- Job: carries 32 A from a brass strip up into a contactor's box clamp.
- Datum: the conductor's axis at its lower end.
- Strip: an upright flat face to the right of the axis, reaching 12 mm above the datum. The conductor is welded along it.
- Clamp: axis 4.1 mm left of the datum; takes round conductors of 2 to 2.5 mm. It needs bare metal from 30 mm up to at least 42 mm.
- Between strip and clamp an insulating sleeve, 0.35 mm thick, is threaded on from the top.
- Housing: from 19.1 mm up, the sleeved conductor passes between a rib 2.5 mm left of the datum and a wall 5.7 mm left of it.
- Indoors in an enclosure, -20 to 60 °C.
- 50,000 a year.

The passage between rib and wall is 3.2 mm wide. Less two sleeve walls, that leaves 2.5 mm, so I take 2.3 mm round copper: 4.15 mm², or 7.7 A/mm² at 32 A. ETP copper bends easily and keeps the loss near 0.2 W.

Wire cut to length and bent in one plane needs no other forming. The lower leg stays straight past the 12 mm weld. Then the axis jogs 4.1 mm to the left between 15.2 and 18 mm (corner points), so that it is practically upright where the rib begins. Both bends have a 3.5 mm centreline radius, one and a half diameters, over which the sleeve can slide.

The top ends at 44.8 mm, which gives the clamp nearly 15 mm of bare metal. A 0.2 mm chamfer there helps the pin into sleeve and clamp.

CAD program (FreeCAD, mm):

```python
"""Left pin."""

import math

import FreeCAD as App
import Part
from FreeCAD import Vector

PIN_D = 2.3
PIN_R = 3.5
PIN_H = 44.8
PIN_JOGS = [[(0, 15.2), (-4.1, 18)], [(0, 14.4), (-2.2, 17.6)], [(0, 14), (1.3, 18), (1.3, 22.5), (-0.3, 27.5)]]


def pin_line(pole, bottom=0, top=PIN_H):
    return [(0, bottom), *PIN_JOGS[pole], (PIN_JOGS[pole][-1][0], top)]


def fillet_polyline(points, radius):
    """Wire through the points, with an arc at each inner corner."""
    edges = []
    start = points[0]
    for before, corner, after in zip(points, points[1:], points[2:]):
        back = (before - corner).normalize()
        ahead = (after - corner).normalize()
        half_turn = (math.pi - back.getAngle(ahead)) / 2
        setback = radius * math.tan(half_turn)
        inward = (back + ahead).normalize()
        arc_start = corner + back * setback
        arc_mid = corner + inward * (radius / math.cos(half_turn) - radius)
        arc_end = corner + ahead * setback
        edges.append(Part.makeLine(start, arc_start))
        edges.append(Part.Arc(arc_start, arc_mid, arc_end).toShape())
        start = arc_end
    edges.append(Part.makeLine(start, points[-1]))
    return Part.Wire(edges)


pole = 0

path = fillet_polyline([Vector(x, 0, z) for x, z in pin_line(pole)], PIN_R)
profile = Part.Wire(Part.makeCircle(PIN_D / 2))
pin = path.makePipeShell([profile], True, False)

top_edges = [e for e in pin.Edges if e.CenterOfMass.z > PIN_H - 0.01]
pin = pin.makeChamfer(0.2, top_edges)

result = pin
Part.show(result)
```
